This cover is the front half of a robot's round column, indoors; 200 a year. Heights are from the floor. Outside, it is 215 mm across above 490 mm and flares below on a 455 mm radius, down to a scanner slot at 254 mm. A shoulder cap laps it from 1,068 mm. The rear half meets it at the middle plane. Inside, 15 degrees forward of each side, steel tabs hold M3 nuts at 280, 512 and 772 mm. Side covers lie on the shell; their 10 mm magnets must touch the tabs at 291, 530 and 790 mm, and a finger must get behind their feet. The front must pass a 38 mm camera's view at 390 mm, a 20 mm camera nose near 560 mm pointing 45 degrees down, and two screen arms, 49.5 mm over both, from 792 to 884 mm. A chest panel fills the front above 908 mm.

The shell carries no load but is over 800 mm tall, so I form it from ABS to a 3 mm wall. As a half it opens forward and leaves the tool without undercuts. It stops 0.5 mm short of the middle plane, so the two halves never fight each other.

Everything else is routed or drilled. Six M3 holes are countersunk, because the side covers lie on top of the heads. Six 14 mm holes let the 10 mm magnets through to the steel, with 2 mm to spare all round.

The camera gets a 40 mm window. The slanted nose cuts a tall oval, so its slot is 24 mm wide and 31 mm high. The arms' window, 54.5 x 98 mm, leaves 2.5 mm at the sides and 3 mm above and below. The neckline opens from 908 mm upward with 55 mm corners. Two notches in the foot, 20 mm wide and 14 mm high, let a finger hook the side covers off.

The model, in OpenSCAD:

```openscad
// Column front.

$fn = 96;

CLEAR_M3 = 3.4;  // clearance hole
SHEET = 3.04;
THICK = 4.76;
SINK = 6.72;  // countersink for ISO 10642 M3
WALL = 3;  // formed shells
TAPE = 0.1;  // glue line between shells
COLUMN_W = 40;
RIB_LEVELS = [500, 760];
TAB_ANGLES = [195, 345];
TAB_SCREW = 12;
TAB_MAGNET = 30;
FLARE_SCREW_Z = 280;
FLARE_MAGNET_Z = 291;
MAGNET_HOLE = 14;
FAN_Z = 610;
FAN_RISE = 46;
FLOOR_DIP = 45;  // the floor camera looks so far down, from behind the screen
FLOOR_PANEL = 22;  // its panel, below its axis
FLOOR_NOSE = 34;
FLOOR_WINDOW = [24, 31, 7];
BAND_R = 285;
SLOT_TOP = 254;
SHELL_R = 107.5;
FLARE_Z = 490;
FLARE_R = 455;
SHOULDER_Z = 1072;
SEAM = 0.5;
WINDOW_Z = 390;
WINDOW_D = 40;
NECKLINE_TOP_W = 188;
NECKLINE_LOW_W = 140;
NECKLINE_Z = 908;
NECKLINE_R = 55;
FINGER_X = 138;  // a notch in the front shell's foot, where a finger hooks the side cover
FINGER_W = 20;
FINGER_H = 14;
FINGER_R = 7;
ARM_LOW = 792;
ARM_TOP = 884;
ARM_X = COLUMN_W / 2 + THICK;
SIDES = [-1, 1];

COLUMN_FN = 240;
FLARE_STEPS = 30;


function column_radius(z, grow = 0) =
    SHELL_R + FLARE_R - sqrt(pow(FLARE_R - grow, 2) - pow(max(FLARE_Z - z, 0), 2));

// The column's outline from its foot up to the shoulder.
function column_line(grow) = [
    for (i = [0 : FLARE_STEPS])
        let (z = SLOT_TOP + (FLARE_Z - SLOT_TOP) * i / FLARE_STEPS)
            [column_radius(z, grow), z],
    [SHELL_R + grow, SHOULDER_Z]
];

function reversed(points) = [for (i = [len(points) - 1 : -1 : 0]) points[i]];

// A place on the column's shell, with its z pointing out.
module on_column(z, angle, grow = 0) {
    lean = asin(max(FLARE_Z - z, 0) / (FLARE_R - grow));
    rotate([0, 0, angle])
        translate([column_radius(z, grow), 0, z])
            rotate([0, 90 - lean, 0])
                children();
}

// The hole for an M3 countersunk screw whose head's top lies at z = 0.
module countersink(deep = 6) {
    rotate_extrude()
        polygon([
            [0, 1],
            [SINK / 2 + 1, 1],
            [CLEAR_M3 / 2, (CLEAR_M3 - SINK) / 2],
            [CLEAR_M3 / 2, -deep],
            [0, -deep]
        ]);
}

// The half toward -y, with the holes for its screws and for the side covers' magnets.
module column_half() {
    difference() {
        rotate([0, 0, 180])
            rotate_extrude(angle = 180, $fn = COLUMN_FN)
                polygon(concat(column_line(0), reversed(column_line(-WALL))));

        translate([-BAND_R, -SEAM, SLOT_TOP - 1])
            cube([2 * BAND_R, 2 * SEAM, SHOULDER_Z - SLOT_TOP + 2]);

        for (a = TAB_ANGLES) {
            for (z = concat([FLARE_SCREW_Z], [for (level = RIB_LEVELS) level + TAB_SCREW]))
                on_column(z, a)
                    translate([0, 0, -0.1])
                        countersink();
            for (z = concat([FLARE_MAGNET_Z], [for (level = RIB_LEVELS) level + TAB_MAGNET]))
                on_column(z, a, TAPE)
                    cylinder(h = 4 * WALL, d = MAGNET_HOLE, center = true);
        }
    }
}

module neckline() {
    top = SHOULDER_Z + 8;
    flank = atan((NECKLINE_TOP_W - NECKLINE_LOW_W) / 2 / (top - NECKLINE_Z));
    x = NECKLINE_LOW_W / 2 - NECKLINE_R / tan((90 + flank) / 2);
    hull() {
        for (s = SIDES)
            translate([s * x, NECKLINE_Z + NECKLINE_R])
                circle(NECKLINE_R, $fn = COLUMN_FN);
        polygon([
            [-NECKLINE_TOP_W / 2, top],
            [0, NECKLINE_Z + NECKLINE_R],
            [NECKLINE_TOP_W / 2, top]
        ]);
    }
}

module front_windows() {
    translate([0, WINDOW_Z])
        circle(d = WINDOW_D);

    // for the screen's arms
    translate([0, (ARM_LOW + ARM_TOP) / 2])
        offset(r = 4)
            square([2 * ARM_X + 5 - 8, ARM_TOP - ARM_LOW + 6 - 8], center = true);

    // for the floor camera
    nose_z = FLOOR_PANEL * cos(FLOOR_DIP) - (SHEET + FLOOR_NOSE) * sin(FLOOR_DIP);
    translate([0, FAN_Z - FAN_RISE + nose_z + FLOOR_WINDOW[2]])
        hull()
            for (s = SIDES)
                translate([0, s * (FLOOR_WINDOW[1] - FLOOR_WINDOW[0]) / 2])
                    circle(d = FLOOR_WINDOW[0]);
}

module finger_notch(side) {
    low = SLOT_TOP - 8;
    top = SLOT_TOP + FINGER_H;
    translate([side * FINGER_X, 0])
        hull() {
            translate([-FINGER_W / 2, low])
                square([FINGER_W, top - FINGER_R - low]);
            for (s = SIDES)
                translate([s * (FINGER_W / 2 - FINGER_R), top - FINGER_R])
                    circle(FINGER_R);
        }
}


difference() {
    column_half();
    rotate([90, 0, 0])
        linear_extrude(BAND_R) {
            neckline();
            front_windows();
            for (s = SIDES)
                finger_notch(s);
        }
}
```
